What the camera sees, it sees through this plate, which closes the front of its tilting body.

Take the lens axis on the body's front face as datum. The face is a 50 mm wide slice of an 83 mm circle. An O-ring in the body surrounds an opening 34 mm wide, from 25 mm below to 37 mm above datum, with corners of 6.5 mm radius at the bottom and 11 mm at the top; the ring's groove ends 2.8 mm outside that. Beyond it the body is solid.

The lens has a 24 mm clear opening and ends 1 mm behind the face. Provide for a round window 2 mm thick, two 8 mm lights and a laser window 13.9 mm high and 6.9 mm wide, all within the sealed opening.

The body swings about an axis 27 mm behind datum, inside a 53 mm radius. The plate leads the way through sewers and gets scraped. Behind it is nitrogen at 0.5 bar; outside there may be 10 m of water. Make 100 a year.

A plate that is scraped shouldn't depend on a coating, so it is milled from 304 flat bar on both sides.

At 5 mm thick, its edge would swing at √(32² + 41.5²) = 52.4 mm, inside the 53 mm limit, even without the rim's 0.6 mm chamfer.

The 34 mm window seat is cut 2 mm deep from behind and just fits inside the sealed opening. In front of it a 31 mm aperture opens to 36 mm, so the edge keeps out of the view. At the surface the gas presses the glass on its ledge. At 10 m the water presses it inward with 0.05 × 755 = 38 N; the bond on the ledge takes that at 0.25 MPa.

Two 8.1 mm holes for the lights sit above the window, 11.5 mm each side of the middle, with the upright 14 x 7 mm laser slot between them. Four countersunk M2 screws lie outside the O-ring, so they need no seals.

CAD program (FreeCAD, mm):

```python
"""Face plate. The origin is on the tilt axis, 27 mm behind the datum; x points forward and z up."""

import math
import FreeCAD as App
import Part
from FreeCAD import Vector

X = Vector(1, 0, 0)
SIDES = (1, -1)

CLEARANCE = {2: 2.4, 2.5: 2.9, 3: 3.4, 4: 4.5, 5: 5.5, 6: 6.6}
BLOCK_R, BLOCK_W, FACE_X = 41.5, 25, (27, 32)
WINDOW_D = 34
WINDOW_T = 2
APERTURE = (31, 36)
FACE_SCREWS = [(s * 21.8, t * 21) for s in SIDES for t in SIDES]
FACE_LEDS, LASER_Z = [(s * 11.5, 29.5) for s in SIDES], (26.5, 33.5)
THICKNESS = FACE_X[1] - FACE_X[0]


def round_ended(half_width, z0, z1, bulge):
    """A piece as thick as the plate, with straight sides from z0 to z1 and ends that bulge beyond them."""
    x = FACE_X[0]
    a, b = Vector(x, half_width, z0), Vector(x, half_width, z1)
    c, d = Vector(x, -half_width, z1), Vector(x, -half_width, z0)
    edges = [
        Part.LineSegment(a, b).toShape(),
        Part.Arc(b, Vector(x, 0, z1 + bulge), c).toShape(),
        Part.LineSegment(c, d).toShape(),
        Part.Arc(d, Vector(x, 0, z0 - bulge), a).toShape(),
    ]
    return Part.Face(Part.Wire(edges)).extrude(X * THICKNESS)


def hole(d, depth, y=0, z=0):
    """A round hole from the back of the plate forward."""
    return Part.makeCylinder(d / 2, depth, Vector(FACE_X[0], y, z), X)


def countersink(d, head, y=0, z=0):
    """A 90 degree countersink in the front of the plate."""
    depth = (head - d) / 2
    return Part.makeCone(d / 2, head / 2, depth, Vector(FACE_X[1] - depth, y, z), X)


def block_outline():
    corner_z = math.sqrt(BLOCK_R**2 - BLOCK_W**2)
    return round_ended(BLOCK_W, -corner_z, corner_z, BLOCK_R - corner_z)


def laser_outline(width):
    return round_ended(width / 2, *LASER_Z, width / 2)


plate = block_outline()
front_rim = [e for e in plate.Edges if e.CenterOfMass.x > FACE_X[1] - 0.01]
plate = plate.makeChamfer(0.6, front_rim)

cuts = [hole(WINDOW_D, WINDOW_T), hole(APERTURE[0], THICKNESS), countersink(*APERTURE)]
cuts += [hole(8.1, THICKNESS, y, z) for y, z in FACE_LEDS]
cuts.append(laser_outline(7))
for y, z in FACE_SCREWS:
    cuts += [hole(CLEARANCE[2], THICKNESS, y, z), countersink(CLEARANCE[2], 2.24 * 2, y, z)]

for tool in cuts:
    plate = plate.cut(tool)

result = plate.removeSplitter()
Part.show(result)
```
